This vessel holds a shallow bath of dilute hypochlorite in which an ultrasonic atomizer makes fog. 1,000 a year. Datum: its middle on the shelf's top, x forward, y left.

- Shelf: 4.5 mm screw holes at (±89, ±60).
- Atomizer: mounting holes 56 × 134 apart, centred at (-47, 6). Its discs are 26 above its foot and want a steady 30 mm or so of liquid.
- Hoses below: 10 mm feed at (-20, 54), 40 mm return at (34, -72), 10 mm tank vent at (34, 0), whose mouth must stay above the returning liquid.
- Front wall: blower pipe in a grommet for a 50 mm hole, 134 up.
- Left wall: float switch for a 16 mm hole at x -2, 64 up; overfill outlet in a grommet for a 25 mm hole at x 66, 46 up.
- Lid: underside 177 up, 240 × 234, eight screws at (±113.5, ±55) and (±58, ±110.5), with a soft seal 2 mm thick when fitted.

When the pump stops, the bath should drain back.

Hypochlorite rules out bare mild steel and aluminium, and a box with this many bosses and spigots is best made in one shot, so it is injection-moulded PP with 3 mm walls. They lean out by 1° for release.

The atomizer stands on bosses 13 mm above the floor, which puts its discs at 39 mm. A weir across the chamber, 70 mm high, then holds 31 mm over them whatever the pump delivers. The surplus falls to the front side and leaves through a 34 mm bore. The feed enters behind the weir, so the bath drains back through it when the pump stops.

The vent continues inside as a standpipe, 60 mm above the floor and higher than the overfill outlet.

The shelf screws enter blind bosses from below, so none pierces the wet floor. Each hose spigot has a barb, a neck for the clip and a collar to butt on; slides form them. The three wall holes lie across the mould's pull and are drilled afterward. The flange at the rim carries the eight lid bosses.

The model, in FreeCAD:

```python
"""Fog chamber, drawn where it stands in the robot: the brief's datum lies at x = CHAMBER_X, y = 0, z = SHELF_PAN."""

import math
import FreeCAD as App
import Part
from FreeCAD import Vector

WALL = 3
DRAFT = 0.6  # the least draft of mouldings, in degrees
PIPE_X = -99
SHELF_PAN = 812
WELL_AT = (-72, 54)
FILLER_AT, FILLER_D, FILLER_BORE = (-18, -72), 40, 34
BREATHER_AT = (FILLER_AT[0], 0)
FLOAT_HOLE = 16
HOSE_BORE = 10
BARB_BORE = 6.4
RELIEF_HOLE = 25
BARBS = {HOSE_BORE: (11.2, 14), FILLER_D: (42.5, 17)}  # by the hose's bore: the barb across, and how far the hose goes on
BARB_L = 6
CHAMBER_X, CHAMBER_SIZE, CHAMBER_R, CHAMBER_TOP = -52, (206, 200), 18, 987
CHAMBER_FLANGE, FLANGE_R, LID_BOSS = (240, 234), 30, 14
LIQUID_DEPTH, WEIR_X, WEIR_T = 70, -40, 1.6
CHAMBER_FEET = [(CHAMBER_X + a * 89, b * 60) for a in (1, -1) for b in (1, -1)]
LID_BOLTS = [(CHAMBER_X + a * u, b * v) for u, v in ((113.5, 55), (58, 110.5)) for a in (1, -1) for b in (1, -1)]
ATOMIZER_AT, ATOMIZER_Z, ATOMIZER_SCREWS = (PIPE_X, 6), SHELF_PAN + 16, (134, 56)  # its four discs lie under the fog outlet in the lid
CHAMBER_FLOAT_AT = (-54, 876)
STANDPIPE_D, STANDPIPE_BORE, STANDPIPE_TOP = 15.5, 12, 875
RELIEF_AT = (14, 136, 858)
BLOWER_H = 46
BLOWER_LOW = 923
AIR_Z = BLOWER_LOW + BLOWER_H / 2
AIR_HOLE = 50
X, Y, Z = Vector(1, 0, 0), Vector(0, 1, 0), Vector(0, 0, 1)
SIDES = (1, -1)


def tan(degrees):
    return math.tan(math.radians(degrees))


def rod(start, way, d, length):
    return Part.makeCylinder(d / 2, length, Vector(*start), way)


def peg(tip, way, d, length, draft=1):
    """A moulded boss or core pin: d across at its tip, and wider by the draft along the way to its root."""
    return Part.makeCone(d / 2, d / 2 + length * tan(draft), length, Vector(*tip), way)


def rounded_rectangle(size, radius, z):
    """A level wire with round corners, centred on the chamber."""
    u, v = size[0] / 2 - radius, size[1] / 2 - radius
    centres = [(u, v), (-u, v), (-u, -v), (u, -v)]
    arcs = [Part.makeCircle(radius, Vector(CHAMBER_X + x, y, z), Z, 90 * i, 90 * i + 90) for i, (x, y) in enumerate(centres)]
    edges = []
    for i, arc in enumerate(arcs):
        following = arcs[(i + 1) % 4]
        edges += [arc, Part.makeLine(arc.valueAt(arc.LastParameter), following.valueAt(following.FirstParameter))]
    return Part.Wire(edges)


def grown(size, by):
    return size[0] + 2 * by, size[1] + 2 * by


def corners(at, pitch):
    return [(at[0] + a * pitch[0] / 2, at[1] + b * pitch[1] / 2) for a in SIDES for b in SIDES]


def hose_spigot(root, d, length):
    """For a hose of bore d, pointing down: a collar that the hose butts on, a neck for its clip, and the barb. Its passage is cut afterward."""
    (barb, grip), r = BARBS[d], d / 2
    collar, neck, head = barb / 2 + 0.3, length - grip, length - BARB_L
    profile = [(0, 0), (collar + neck * tan(DRAFT), 0), (collar, neck - 0.2), (r, neck), (r, head - 0.2), (barb / 2, head), (barb / 2, head + 0.5), (r - 0.2, length), (0, length)]
    points = [Vector(*root) + Vector(across, 0, -down) for across, down in profile]
    return Part.Face(Part.makePolygon(points + points[:1])).revolve(Vector(*root), Z, 360)


def chamber_body(inset):
    low, height = SHELF_PAN + inset, CHAMBER_TOP - SHELF_PAN
    spread = height * tan(1)
    bottom = rounded_rectangle(grown(CHAMBER_SIZE, -inset), CHAMBER_R - inset, low)
    top = rounded_rectangle(grown(CHAMBER_SIZE, spread - inset), CHAMBER_R - inset + spread, low + height)
    return Part.makeLoft([bottom, top], True, True)


def lid_plate(z, thickness):
    return Part.Face(rounded_rectangle(CHAMBER_FLANGE, FLANGE_R, z)).extrude(Z * thickness)


def weir_wall():
    """Thicker towards the floor by the draft; its ends and foot are sunk in the chamber's walls and floor."""
    depth, end = LIQUID_DEPTH + 1, CHAMBER_SIZE[1] / 2 - 1
    crest, foot = WEIR_T / 2, WEIR_T / 2 + depth * tan(DRAFT)
    profile = [(-crest, 0), (crest, 0), (foot, -depth), (-foot, -depth)]
    points = [Vector(WEIR_X + x, -end, WEIR_TOP + z) for x, z in profile]
    return Part.Face(Part.makePolygon(points + points[:1])).extrude(Y * (2 * end))


WEIR_TOP, SPIGOT_LOW = SHELF_PAN + WALL + LIQUID_DEPTH, SHELF_PAN - 22
CHAMBER_SPIGOTS = ((FILLER_AT, FILLER_D, FILLER_BORE), (BREATHER_AT, HOSE_BORE, BARB_BORE), (WELL_AT, HOSE_BORE, BARB_BORE))  # overflow, vent and feed: place, hose, bore
ATOMIZER_BOSSES = corners(ATOMIZER_AT, ATOMIZER_SCREWS[::-1])

drilled = True

chamber = chamber_body(0).fuse(lid_plate(CHAMBER_TOP - WALL, WALL)).removeSplitter()
chamber = chamber.cut(chamber_body(WALL))

added = [weir_wall()]  # it fixes the bath's depth
holes = []
top, high = (*BREATHER_AT, STANDPIPE_TOP), STANDPIPE_TOP - SHELF_PAN - WALL
added.append(peg(top, -Z, STANDPIPE_D, high, DRAFT))  # keeps the vent's mouth above the liquid
holes.append(peg(top, -Z, STANDPIPE_BORE, high, -DRAFT))
for at, d, bore in CHAMBER_SPIGOTS:
    added.append(hose_spigot((*at, SHELF_PAN), d, SHELF_PAN - SPIGOT_LOW))
    holes.append(peg((*at, SPIGOT_LOW), Z, bore, SHELF_PAN + WALL - SPIGOT_LOW, DRAFT))
for at in LID_BOLTS:
    added.append(peg((*at, CHAMBER_TOP - LID_BOSS), Z, 8.2, LID_BOSS, DRAFT))
    holes.append(peg((*at, CHAMBER_TOP), -Z, 3.1, LID_BOSS, DRAFT))
for at in CHAMBER_FEET:  # blind bosses: no screw pierces the wet floor
    added.append(peg((*at, SHELF_PAN + 15), -Z, 8.5, 14))
    holes.append(peg((*at, SHELF_PAN), Z, 3.4, 12, -DRAFT))
for at in ATOMIZER_BOSSES:
    added.append(peg((*at, ATOMIZER_Z), -Z, 8.5, 14))
    holes.append(peg((*at, ATOMIZER_Z), -Z, 3.4, 12.5, -DRAFT))
if drilled:
    holes.append(rod((45, 0, AIR_Z), X, AIR_HOLE, 15))
    holes += [rod((x, 90, z), Y, d, 15) for (x, z), d in ((CHAMBER_FLOAT_AT, FLOAT_HOLE), (RELIEF_AT[::2], RELIEF_HOLE))]

chamber = chamber.multiFuse(added).removeSplitter()
result = chamber.cut(holes).removeSplitter()
Part.show(result)
```
